Below the turning head of a ward robot runs an upright cylindrical window of 3 mm acrylic, with an outer radius of 195 mm. This piece holds the window's upper edge without clamping it, as acrylic grows with warmth. It is screwed to six M5 standoffs, 10 mm across flats, on a 176 mm radius, the first at 30 degrees from straight ahead. The head's rubber lip rubs on its top face at a radius of about 196 mm, and the head's swing ends against two M5 screw heads that it carries on a 186 mm radius, 92.6 degrees to either side; the drive presses there with 54 N. Technicians reach the plugs below through its middle, and the robot's arms pass 228 mm from the axis. One goes into each of 12 robots a year.

A rubber lip sweeps this top face all day, so I want a material that is slippery right through and has no coat to wear off. Acetal does that, and it machines cleanly from 8 mm plate.

The ring is 396 mm across outside, which puts 1.5 mm of land beyond the lip. A groove in the underside, 4 mm deep and 3.5 mm wide, takes the 3 mm window with 0.25 mm of play on each face. Acrylic of this size grows by about 0.2 mm in radius over 15 degrees, so it stays free.

The bore is 330 mm. It leaves 8 mm of material inside the standoffs' holes and opens the middle for a hand. All eight holes are 5.5 mm for M5. The two for the stop screws lie on the 186 mm radius, where a lock nut still clears the groove. At 54 N the stops hardly load the plate.

CAD program (build123d, mm):

```python
"""Upper ring."""

import math
from functools import cache
from build123d import *

SIDES = (1, -1)
CLEAR = {2.5: 2.9, 3: 3.4, 4: 4.5, 5: 5.5, 6: 6.6, 8: 9, 10: 10.5}  # clearance holes by thread
RING_R = 198
RING_T = 8
BAND_R = 195
BAND_T = 3
GROOVE_DEPTH = 4
GROOVE_PLAY = 0.25
UPPER_RING_HOLE = 330
STANDOFF_R = 176
STOP_PIN_R, PAN_RANGE = 186, 90
STOP_PIN_ANGLE = PAN_RANGE + 2.62


def sin(degrees):
    return math.sin(math.radians(degrees))


def cos(degrees):
    return math.cos(math.radians(degrees))


def polar(r, angle, z=0):
    return Vector(r * cos(angle), r * sin(angle), z)


def circle_of(r, count, start=45, z=0):
    return [Pos(polar(r, start + k * 360 / count, z)) for k in range(count)]


STANDOFFS = circle_of(STANDOFF_R, 6, 30)
STOP_PINS = [Pos(polar(STOP_PIN_R, s * STOP_PIN_ANGLE)) for s in SIDES]


def band_ring(hole, bores):
    with BuildPart() as ring:
        with BuildSketch():
            Circle(RING_R)
            Circle(hole / 2, mode=Mode.SUBTRACT)
            for places, d in bores:
                with Locations(*places):
                    Circle(d / 2, mode=Mode.SUBTRACT)
        extrude(amount=RING_T)
        with BuildSketch(Plane.XY.offset(RING_T)):
            Circle(BAND_R + GROOVE_PLAY)
            Circle(BAND_R - BAND_T - GROOVE_PLAY, mode=Mode.SUBTRACT)
        extrude(amount=-GROOVE_DEPTH, mode=Mode.SUBTRACT)
    return ring.part


UPPER_RING_PLAIN = STANDOFFS + STOP_PINS


@cache
def make_upper_ring():
    """Drawn groove up."""
    return band_ring(UPPER_RING_HOLE, [(UPPER_RING_PLAIN, CLEAR[5])])


result = make_upper_ring()
```
